- First gear of a servo's reduction, fixed on the motor's shaft.
- Shaft: 1.0 mm, standing 2.6 mm out of the motor's front, with a straight knurl 1.09 mm across near its end. A bearing boss covers the first 0.7 mm.
- It drives a 39-tooth plastic wheel, module 0.3, 20°, profile shift −0.45, at 7.05 mm centres. The wheel's teeth lie 1.3 to 2.5 mm from the motor's front.
- Ratio 4.875:1.
- It enters through a 4.02 mm hole, already on the motor.
- 2 N at the teeth at stall; about 20,000 rpm free.
- 100,000 a year.

The ratio asks for eight teeth. So few teeth have thin roots, so I shift the profile by +0.45, which also matches the wheel's −0.45 and keeps the centre distance. The tips come to 3.2 mm, which passes the 4.02 mm hole with 0.4 mm all round.

Brass C360 cuts cleanly at this size. The blank is turned, drilled and parted from rod, and the teeth are hobbed straight through from end to end.

The bore is 1.0 mm, so the knurl bites into it and carries the torque without glue. Between bore and tooth root 0.46 mm of brass remains. A 0.1 mm chamfer starts the shaft.

At 1.7 mm long, with its end flush with the shaft's, the pinion clears the bearing boss by 0.2 mm and covers the wheel's whole face.

CAD program (FreeCAD, mm):

```python
"""Motor pinion. z = 0 is the end that faces the motor, 0.9 mm from the motor's front."""

import math
import FreeCAD as App
import Part
from FreeCAD import Vector


class Teeth:
    def __init__(self, module, count, pressure, shift, addendum, thinning):  # the last three in modules; thinning gives the backlash
        self.module = module
        self.count = count
        self.pressure = pressure
        self.shift = shift
        self.addendum = addendum
        self.thinning = thinning


PINION_0 = Teeth(0.3, 8, 20, 0.45, 0.9, 0.06)
PINION_L = 1.7
PINION_BORE = 1.0
PINION_LEAD = 0.1


def polar(radius, angle):
    return Vector(radius * math.cos(math.radians(angle)), radius * math.sin(math.radians(angle)), 0)


def tip_radius(teeth):
    return teeth.module * (teeth.count / 2 + teeth.shift + teeth.addendum)


def root_radius(teeth):
    return teeth.module * (teeth.count / 2 + teeth.shift - 1.25)


def gear_outline(teeth):
    """Involute teeth, radial under the base circle, with round roots; one tooth points along +X."""
    count, pressure = teeth.count, math.radians(teeth.pressure)
    base, root, tip = teeth.module * count / 2 * math.cos(pressure), root_radius(teeth), tip_radius(teeth)
    foot = root + 0.3 * teeth.module
    start = max(base, foot)
    thickness = math.pi / 2 + 2 * teeth.shift * math.tan(pressure) - teeth.thinning
    involute = lambda angle: math.tan(angle) - angle
    half = lambda r: math.degrees(thickness / count + involute(pressure) - involute(math.acos(base / r)))
    radii = [start + (tip - start) * f for f in (0, 0.1, 0.3, 0.6, 1)]
    step = 360 / count
    edges = []
    for k in range(count):
        at = k * step
        flanks = []  # each from the foot to the tip
        for side in (-1, 1):
            flank = []
            if start > foot:
                flank.append(Part.LineSegment(polar(foot, at + side * half(start)), polar(start, at + side * half(start))).toShape())
            curve = Part.BSplineCurve()
            curve.interpolate([polar(r, at + side * half(r)) for r in radii])
            flank.append(curve.toShape())
            flanks.append(flank)
        tip_arc = Part.Arc(polar(tip, at - half(tip)), polar(tip, at), polar(tip, at + half(tip))).toShape()
        root_arc = Part.Arc(polar(foot, at + half(start)), polar(root, at + step / 2), polar(foot, at + step - half(start))).toShape()
        edges += flanks[0] + [tip_arc] + flanks[1][::-1] + [root_arc]
    return Part.Face(Part.Wire(edges))


def rim(part, z, radius=None):
    """The round edges at one height, or those of one radius there."""
    edges = [e for e in part.Edges if isinstance(e.Curve, Part.Circle) and abs(e.CenterOfMass.z - z) < 1e-3]
    return edges if radius is None else [e for e in edges if abs(e.Curve.Radius - radius) < 0.012]


pinion = gear_outline(PINION_0).extrude(Vector(0, 0, PINION_L))
pinion = pinion.cut(Part.makeCylinder(PINION_BORE / 2, PINION_L))
pinion = pinion.makeChamfer(PINION_LEAD, rim(pinion, 0, PINION_BORE / 2))

result = pinion
Part.show(result)
```
